Housing for a throttling vacuum valve; 600 yearly. Datum: bore axis at cover face, z forward; mm.

- Ports: ISO-F 250, faces z=10 and z=-90; rear M10 threads from 15°.
- Cover: 24 M6 on 334, from 7.5°; spigot 322/280, 10 deep; vents on 328, from 0°.
- Annular piston: 6 thick, travel 8, air gap 1.
- Eight 12.85 pins on 301, from 0°, each with two AS568-112 O-rings.
- Eight M4x6 stop screws on 309, from 22.5°.
- Sealing ring: spigot 270, flange 8, lift 3.
- Plate: 284x12, pivot (200,-110), swings 75° out through base y=-194.
- Drive, rear: seat 32, four M6 on 60, from 45°.
- Bonnet, centred x=23, z=-53.85: M6 6x2, pitch 80x57; dowels 6, 160x57.
- Air: G1/8, right shoulder, 7 bar.
- Heater, M3: (-186,-26), (201,-26), (201,-160), (-160,-160). Thermocouple: (74,-176). Fixture, reamed 8: (-171,-121), (201,-121).

Loads: seat 11.9 kN, front port 120 kN. Etch gas, vacuum, 150 °C.

Vacuum on one side of a wall and 7 bar on the other calls for sound metal without joints, so I mill the body in one piece from 6061-T6 plate and hard anodise it against the etch gas.

The piston chamber is 25 mm deep: spigot 10, piston 6, travel 8, gap 1. Below it a 17 mm web has room for two closed O-ring grooves per pin, with a bleed between them to the cover's vents. The slot is 24 mm: flange 8, lift 3, plate 12 and 1 clear. That leaves a 24 mm back wall, and flat-bottomed M10 holes 20.5 mm deep stop 3.5 mm short of the vacuum.

A round room of 163 mm radius holds the plate. Two reliefs widen it where plate and ring pass into the throat, which opens 410 mm wide at the base.

The collar is only 5 mm thick at its root, where the spigot's bore ends. There 120 kN gives 28 MPa over 4,320 mm², so a cone thickens it to 9.5 mm just above.

The part in CadQuery (millimetres):

```python
"""Body."""

import cadquery as cq
from math import cos, radians, sin, tan


class Thread:
    def __init__(self, d, pitch, core, depth, drilled, sink):
        self.d, self.pitch, self.core = d, pitch, core
        self.depth, self.drilled, self.sink = depth, drilled, sink


class Reamed:
    def __init__(self, d, depth, sink):
        self.d, self.depth, self.sink = d, depth, sink


FACE_TO_FACE = 100
COLLAR_H, COLLAR_D = 10, 280  # its top is the second port's seal land
BACK = COLLAR_H - FACE_TO_FACE
ARCH_R = 175
LEFT, RIGHT, BASE = -194, 246, -194
LEFT_NORMAL, RIGHT_NORMAL = 160, 27  # the ways that the two shoulders face
SHOULDER_R = 150
EDGE = 0.5
LEAD, LEAD_ANGLE = 1, 30  # on each edge that a large O-ring passes
LEAD_SLOPE = tan(radians(LEAD_ANGLE))
LEAD_H = LEAD / LEAD_SLOPE
M3 = Thread(3, 0.5, 2.5, 6, 8, 4)
M4 = Thread(4, 0.7, 3.3, 7.5, 9, 4.5)
M6 = Thread(6, 1, 5, 14, 17, 7.5)
M10 = Thread(10, 1.5, 8.5, 18, 20.5, 11)  # 16 of full thread above the tap's lead; flat-bottomed
BORE_D = 261
PORT_CIRCLE, PORT_BOLTS = 310, 12  # M10 in the back face
COVER_SPIGOT = 10  # the flange cover reaches in, and is 20 thick at its M10 threads and spring pockets
PISTON_H = 6
LIFT, RELEASE = 3, 5  # travel above the shut plate; and below it, where the pins draw the ring's O-ring out or in
STOP_H = 1  # the sunk stop screws keep this gap for the air under the piston
CHAMBER_D, CHAMBER_ROOT = 322, 2  # the piston's broken edges clear these roots
CHAMBER_FLOOR = -(COVER_SPIGOT + PISTON_H + LIFT + RELEASE + STOP_H)
WEB = 17  # between air and vacuum; it carries the collar and guides the pins
ROOF = CHAMBER_FLOOR - WEB
COVER_CIRCLE, COVER_SCREWS = 334, 24
AIR_PORT = Thread(9.73, 0.907, 8.8, 9, 12, 10.5)  # G1/8 to ISO 228 in the right shoulder
AIR_D, AIR_DEPTH, AIR_ALONG, AIR_Z = 4, 34, 40, ROOF + WEB / 2  # passage within the web
RISER_D, RISER_DEPTH = 5, 11  # from the passage up through the floor, clear of both sliding walls
PIN_CIRCLE, PINS = (COLLAR_D + CHAMBER_D) / 2, 8
PIN_GUIDE, FUNNEL_ANGLE = Reamed(13, WEB, 16.5), 120
LIP_D, LIP_H = 13.5, 1.5  # the dry lip on the vacuum side stands clear of the pin
GROOVE_D, GROOVE_W, GROOVE_PITCH = 17, 3.5, 9  # two closed grooves squeeze O-rings AS568-112 by 22%
GROOVE_FLOORS = [ROOF + LIP_H, ROOF + LIP_H + GROOVE_PITCH]
VENT_CIRCLE, VENT_D, VENT_DEPTH = 328, 2.5, 29.5  # leak vents of the pin seals
BLEED_D, BLEED_DEPTH, BLEED_ANGLE, BLEED_Z = 1.5, 10, 40, ROOF + 6.8  # rises from between the grooves to the vent
SLOT_H = 24  # takes a plate of 12, the lift and a ring flange of 8
SEAT, SEAT_EDGE = ROOF - SLOT_H, 1.5  # the shut plate bears on this face
WALL = 12
ROOM_R = ARCH_R - WALL
RELIEF_R, RELIEF_SHIFT, RELIEF_ANGLES = 110, 67, (198, 342)  # where plate and ring pass into the throat
SPIGOT_D, SPIGOT_END = 270, -15  # the sealing ring's O-ring slides here, at the gate seal's diameter
SPIGOT_TOP = SPIGOT_END - (SPIGOT_D - BORE_D) / 2 / LEAD_SLOPE  # a cone from here braces the collar
THROAT_STEPS, THROAT_R = [(228, -84), (207, -54)], 11.5  # right side and end of the pockets for hub and plate
THROAT_LEFT, THROAT_FLOOR = LEFT + WALL, SEAT + 0.3  # the seat lies lower, and is cut in one pass all round
MOUTH = cq.Workplane("XZ", origin=((THROAT_LEFT + THROAT_STEPS[0][0]) / 2, BASE, (ROOF + THROAT_FLOOR) / 2))
BONNET_SCREWS, BONNET_PITCH, BONNET_ROWS = 6, 80, 57  # M6 in each lip, outside the bonnet's O-ring AS568-277
BONNET_DOWEL = Reamed(6, 10, 7)  # two pins ISO 2338 key each lip to the bonnet, which props the mouth
PIVOT, SHAFT_D, DRIVE_CIRCLE = (200, -110), 32, 60  # the shaft cartridge seals on the face, inside its screws
FIXTURE, FIXTURE_HOLES = Reamed(8, 12, 10), [(-171, -121), (201, -121)]
HEATER_HOLES = [(-186, -26), (201, -26), (201, -160), (-160, -160)]  # M3 for a heater plate
SENSOR_D, SENSOR_DEPTH, SENSOR_HOLE = 2.5, 10, (74, -176)  # thermocouple pocket
HEAD_H = 4
STOP_CIRCLE, STOP_BORE, STOP_SEAT = 309, 8.5, CHAMBER_FLOOR + STOP_H - HEAD_H  # counterbore


def on_circle(d, count, phase=0.5):
    """Evenly spaced points; the first lies `phase` of a pitch from the x axis."""
    angles = [radians(360 * (i + phase) / count) for i in range(count)]
    return [(d / 2 * cos(a), d / 2 * sin(a)) for a in angles]


def two_rows(pitch, spacing, count):
    """Points in two rows, centred on the origin."""
    return [(pitch * (i - (count - 1) / 2), y) for i in range(count) for y in (-spacing / 2, spacing / 2)]


def shoulder(x, normal):
    """Where a shoulder leaves the arch, and where it meets the upright side at x."""
    c, s = cos(radians(normal)), sin(radians(normal))
    return (ARCH_R * c, ARCH_R * s), (x, (ARCH_R - x * c) / s)


PORT_HOLES = on_circle(PORT_CIRCLE, PORT_BOLTS)
COVER_HOLES = on_circle(COVER_CIRCLE, COVER_SCREWS)
STOP_HOLES = on_circle(STOP_CIRCLE, PINS)
PIN_HOLES = on_circle(PIN_CIRCLE, PINS, 0)
VENT_HOLES = on_circle(VENT_CIRCLE, PINS, 0)
DRIVE_HOLES = on_circle(DRIVE_CIRCLE, 4)  # about the pivot
BONNET_HOLES = two_rows(BONNET_PITCH, BONNET_ROWS, BONNET_SCREWS)
DOWEL_HOLES = two_rows(2 * BONNET_PITCH, BONNET_ROWS, 2)
BLEED_START = BLEED_D  # back from the guide's wall, so that the drill breaks it fully
BLEED_HOLES = [
    cq.Location((0, 0, 0), (0, 0, 1), 360 * i / PINS)
    * cq.Location(((PIN_CIRCLE + PIN_GUIDE.d) / 2, 0, BLEED_Z), (0, 1, 0), -90 - BLEED_ANGLE)
    * cq.Location((0, 0, BLEED_START))
    for i in range(PINS)
]
AIR_INLET = (cq.Location((0, 0, 0), (0, 0, 1), RIGHT_NORMAL)
             * cq.Location((ARCH_R, -AIR_ALONG, AIR_Z), (0, 1, 0), 90))
RISER_HOLE = (AIR_INLET * cq.Location((0, 0, -AIR_DEPTH))).toTuple()[0][:2]


def outline():
    left_top, left_knee = shoulder(LEFT, LEFT_NORMAL)
    right_top, right_knee = shoulder(RIGHT, RIGHT_NORMAL)
    return (
        cq.Workplane("XY")
        .moveTo(*left_top)
        .lineTo(*left_knee)
        .lineTo(LEFT, BASE)
        .lineTo(RIGHT, BASE)
        .lineTo(*right_knee)
        .lineTo(*right_top)
        .threePointArc((0, ARCH_R), left_top)
        .close()
    )


def turned(points, centre=(0, 0)):
    """A profile of (radius, z) points, revolved about the upright axis at centre."""
    profile = cq.Workplane("XZ", origin=(*centre, 0)).polyline(points).close()
    return profile.revolve(360, (0, 0, 0), (0, 1, 0))


def plain_hole(part, face, points, d, depth):
    return part.copyWorkplane(face).pushPoints(points).hole(d, depth)


def sunk_hole(part, face, points, hole, angle=90):
    return part.copyWorkplane(face).pushPoints(points).cskHole(hole.d, hole.sink, angle, hole.depth)


def tapped_hole(part, face, points, thread):
    part = sunk_hole(part, face, points, thread)
    return plain_hole(part, face, points, thread.core, thread.drilled)


bore, collar, chamber, spigot, shaft = BORE_D / 2, COLLAR_D / 2, CHAMBER_D / 2, SPIGOT_D / 2, SHAFT_D / 2
front = cq.Workplane("XY")
on_floor = cq.Workplane("XY", origin=(0, 0, CHAMBER_FLOOR))
on_stop_seat = cq.Workplane("XY", origin=(0, 0, STOP_SEAT))
on_back = cq.Workplane("YX", origin=(0, 0, BACK))
on_drive = cq.Workplane("YX", origin=(*PIVOT, BACK))

body = (
    outline()
    .extrude(BACK)
    .edges("|Z")
    .filter(lambda e: BASE + WALL < e.Center().y < 0)
    .fillet(SHOULDER_R)
    .edges("|Z and <Y")
    .chamfer(EDGE)
    .faces("|Z")
    .edges()
    .chamfer(EDGE)
)

# Collar
body = body.union(turned([(0, 0), (collar, 0), (collar, COLLAR_H - LEAD_H), (collar - LEAD, COLLAR_H), (0, COLLAR_H)]))

# Piston chamber
body = body.cut(
    turned([(collar, 0), (collar, CHAMBER_FLOOR), (chamber, CHAMBER_FLOOR), (chamber, -LEAD_H), (chamber + LEAD, 0)])
    .faces("<Z")
    .edges()
    .fillet(CHAMBER_ROOT)
)

# Port bore, seat, round room and spigot bore
body = body.cut(turned([
    (0, BACK), (bore + EDGE, BACK), (bore, BACK + EDGE), (bore, SEAT - SEAT_EDGE / LEAD_SLOPE),
    (bore + SEAT_EDGE, SEAT), (ROOM_R, SEAT), (ROOM_R, ROOF), (spigot + LEAD, ROOF),
    (spigot, ROOF + LEAD_H), (spigot, SPIGOT_TOP), (bore, SPIGOT_END), (bore, COLLAR_H - EDGE),
    (bore + EDGE, COLLAR_H), (0, COLLAR_H),
]))

# Way of the plate out to the bonnet
for angle in RELIEF_ANGLES:
    x, y = RELIEF_SHIFT * cos(radians(angle)), RELIEF_SHIFT * sin(radians(angle))
    body = body.cut(cq.Workplane("XY", origin=(x, y, SEAT)).circle(RELIEF_R).extrude(SLOT_H))
for right, end in THROAT_STEPS:
    body = body.cut(
        cq.Workplane("XY", origin=(THROAT_LEFT, BASE, THROAT_FLOOR))
        .box(right - THROAT_LEFT, end - BASE, ROOF - THROAT_FLOOR, centered=False)
        .edges("|Y")
        .fillet(THROAT_R)
    )

# Pin guides with their seal grooves and vents
body = sunk_hole(body, on_floor, PIN_HOLES, PIN_GUIDE, FUNNEL_ANGLE)
for z in GROOVE_FLOORS:
    body = body.cut(cq.Workplane("XY", origin=(0, 0, z)).pushPoints(PIN_HOLES).circle(GROOVE_D / 2).extrude(GROOVE_W))
body = body.cut(cq.Workplane("XY", origin=(0, 0, ROOF)).pushPoints(PIN_HOLES).circle(LIP_D / 2).extrude(LIP_H))
body = plain_hole(body, front, VENT_HOLES, VENT_D, VENT_DEPTH)
body = plain_hole(body, front, BLEED_HOLES, BLEED_D, BLEED_START + BLEED_DEPTH)

# Piston stops and air inlet
body = plain_hole(body, on_floor, STOP_HOLES, STOP_BORE, CHAMBER_FLOOR - STOP_SEAT)
body = tapped_hole(body, on_stop_seat, STOP_HOLES, M4)
body = tapped_hole(body, front, [AIR_INLET], AIR_PORT)
body = plain_hole(body, front, [AIR_INLET], AIR_D, AIR_DEPTH)
body = plain_hole(body, on_floor, [RISER_HOLE], RISER_D, RISER_DEPTH)

# Cover face
body = tapped_hole(body, front, COVER_HOLES, M6)
body = tapped_hole(body, front, HEATER_HOLES, M3)
body = sunk_hole(body, front, FIXTURE_HOLES, FIXTURE)
body = plain_hole(body, front, [SENSOR_HOLE], SENSOR_D, SENSOR_DEPTH)

# Back face: port flange and drive seat
body = tapped_hole(body, on_back, PORT_HOLES, M10)
body = tapped_hole(body, on_drive, DRIVE_HOLES, M6)
body = body.cut(turned([
    (0, BACK), (shaft + EDGE, BACK), (shaft, BACK + EDGE), (shaft, THROAT_FLOOR - EDGE / LEAD_SLOPE),
    (shaft + EDGE, THROAT_FLOOR), (0, THROAT_FLOOR),
], PIVOT))

# Bonnet face
body = tapped_hole(body, MOUTH, BONNET_HOLES, M6)
body = sunk_hole(body, MOUTH, DOWEL_HOLES, BONNET_DOWEL)

result = body
```
